In a strain wave gear of 101:1, design the internally toothed ring that drives the output, 1,000 a year. Its partner has 200 teeth with tips on 51.2 mm, each 0.56 wide at 50.2, 0.38 at 50.7 and 0.275 at 51.3, and is lifted by 0.25 at two opposite places and drawn in as much between them. From the face of the output bearing's inner ring, those teeth reach 3.8 mm forward and 4 mm back, into the ring's 55 mm bore. That ring has M3 threads on a 62 mm circle: eight every 45° from 11.25°, and four every 90° from 78.75° for screws that come through the output flange. The flange lies 6 mm ahead, with a 53.98 mm spigot 1.25 long that squeezes a 52 x 1 mm O-ring to 0.75 mm against this part, a 3.1 mm hole at 213.75° and sixteen user's M3 screws every 22.5° from 0°, which need threads here. A 3 mm dowel, pressed in here, enters that hole and one like it in the inner ring. Peak torque is 107 Nm, in grease, with a tilting moment of 187 Nm.

For 101:1 against 200 teeth the ring needs 202. They are broached, since their pitch of 0.8 mm is very fine. Ductile iron suits that, and its graphite helps it run in grease against steel.

The gaps run from 50.9 to 51.9 mm. On the long axis the partner's tips reach 51.7, so the teeth engage by 0.4 and keep 0.1 at the floor; on the short axis the tips draw in to 50.7 and pass with 0.1.

Spigot and tooth bore are turned in one chucking, so the teeth run true to the bearing. The spigot is 54.99 in the 55 mm bore, and 1.5 mm of iron stays behind the tooth floors.

Eight counterbores, 3.1 deep, sink the screw heads below the flange and leave 2.9 mm under them. Between these holes sit sixteen M3 threads right through the 6 mm body, four clearance holes and the pressed dowel's hole.

The model, in FreeCAD:

```python
"""Circular spline. z = 0 lies 0.5 behind the inner ring's face, and +Z looks toward the output."""

import FreeCAD as App
import Part
from FreeCAD import Vector
from math import cos, degrees, radians, sin


class Holes:
    def __init__(self, circle, angles):
        self.circle = circle
        self.angles = angles


def evenly(count, first=0.0):
    return [first + 360 * k / count for k in range(count)]


SPLINE_D, SPLINE_Z = 70, 6.5
LOAD_HOLES = Holes(62, evenly(16))
FLANGE_SCREWS = Holes(LOAD_HOLES.circle, evenly(4, -11.25))
CLOSE = 0.01
EDGE, LEAD_IN, MOUTH = 0.3, 0.5, 0.2
CLEAR = {2: 2.4, 2.5: 2.9, 3: 3.4}
CBORE_DEPTH = 3.1
CBORE = {2.5: 4.8, 3: 5.8}
DOWEL = 3
SPLINE_TEETH = 202
SPLINE_GAP = [(50.9, 0.68), (51.3, 0.41), (51.9, 0.23)]
SPLINE_TIP = SPLINE_GAP[0][0]
TEETH_FRONT, TEETH_BACK = 4.5, -3.5
SPLINE_RECESS, SPLINE_SPIGOT = 54, 55
SPLINE_SCREWS = Holes(LOAD_HOLES.circle, evenly(8, 11.25))  # with the flange's four, 12 screws of class 12.9 share the tilting moment, 1 kN on the worst
SPLINE_DOWEL = Holes(LOAD_HOLES.circle, [213.75])  # the flange fits over it in one position only
INNER_Z = 0.5
SPLINE = [
    (SPLINE_RECESS, SPLINE_Z, EDGE), (SPLINE_D, SPLINE_Z, LEAD_IN), (SPLINE_D, INNER_Z, LEAD_IN), (SPLINE_SPIGOT - CLOSE, INNER_Z),
    (SPLINE_SPIGOT - CLOSE, TEETH_BACK, LEAD_IN), (SPLINE_TIP, TEETH_BACK, EDGE), (SPLINE_TIP, TEETH_FRONT), (SPLINE_RECESS, TEETH_FRONT)]


def half_section(corners):
    """Face in the XZ plane, with a chamfer at each corner that has a size."""
    places = [Vector(c[0] / 2, 0, c[1]) for c in corners]
    points = []
    for i, corner in enumerate(corners):
        p = places[i]
        if len(corner) == 3:
            for q in (places[i - 1], places[(i + 1) % len(places)]):
                points.append(p + (q - p).normalize() * corner[2])
        else:
            points.append(p)
    return Part.Face(Part.makePolygon(points + [points[0]]))


def polar(radius, angle, z=0.0):
    return Vector(radius * cos(radians(angle)), radius * sin(radians(angle)), z)


def on_front(holes, z):
    """Places on a face at z that looks toward the output."""
    return [polar(holes.circle / 2, a, z) for a in holes.angles]


def hole(shape, places, d, depth=SPLINE_Z - TEETH_BACK, mouth=0.0):
    """A hole of that depth, or right through, with a chamfer at its mouth."""
    down = Vector(0, 0, -1)
    shape = shape.cut([Part.makeCylinder(d / 2, depth, p, down) for p in places])
    if mouth:
        r = d / 2 + mouth
        shape = shape.cut([Part.makeCone(r, 0, r, p, down) for p in places])
    return shape


def flanks(widths, angle=0.0):
    """Corners of a tooth or gap at that angle, out along one flank and back along the other."""
    return [polar(d / 2, angle + side * degrees(w / d), -SPLINE_Z) for side in (-1, 1) for d, w in widths[::-side]]


# The flanks run on a little into the bore, so that the cutter crosses its wall cleanly
RUN_OUT = 0.1
(d0, w0), (d1, w1) = SPLINE_GAP[:2]
GAP_CUTTER = [(d0 - RUN_OUT, w0 + RUN_OUT * (w0 - w1) / (d1 - d0))] + SPLINE_GAP[1:]
SPLINE_OUTLINE = [corner for a in evenly(SPLINE_TEETH) for corner in flanks(GAP_CUTTER, a)]

part = half_section(SPLINE).revolve(Vector(0, 0, 0), Vector(0, 0, 1), 360)
part = hole(part, on_front(LOAD_HOLES, SPLINE_Z), 3)
part = hole(part, on_front(FLANGE_SCREWS, SPLINE_Z), CLEAR[3])
part = hole(part, on_front(SPLINE_DOWEL, SPLINE_Z), DOWEL, mouth=MOUTH)
part = hole(part, on_front(SPLINE_SCREWS, SPLINE_Z), CLEAR[3])
part = hole(part, on_front(SPLINE_SCREWS, SPLINE_Z), CBORE[3], CBORE_DEPTH)
outline = Part.Face(Part.makePolygon(SPLINE_OUTLINE + [SPLINE_OUTLINE[0]]))
part = part.cut(outline.extrude(Vector(0, 0, 2 * SPLINE_Z)))

result = part
Part.show(result)
```
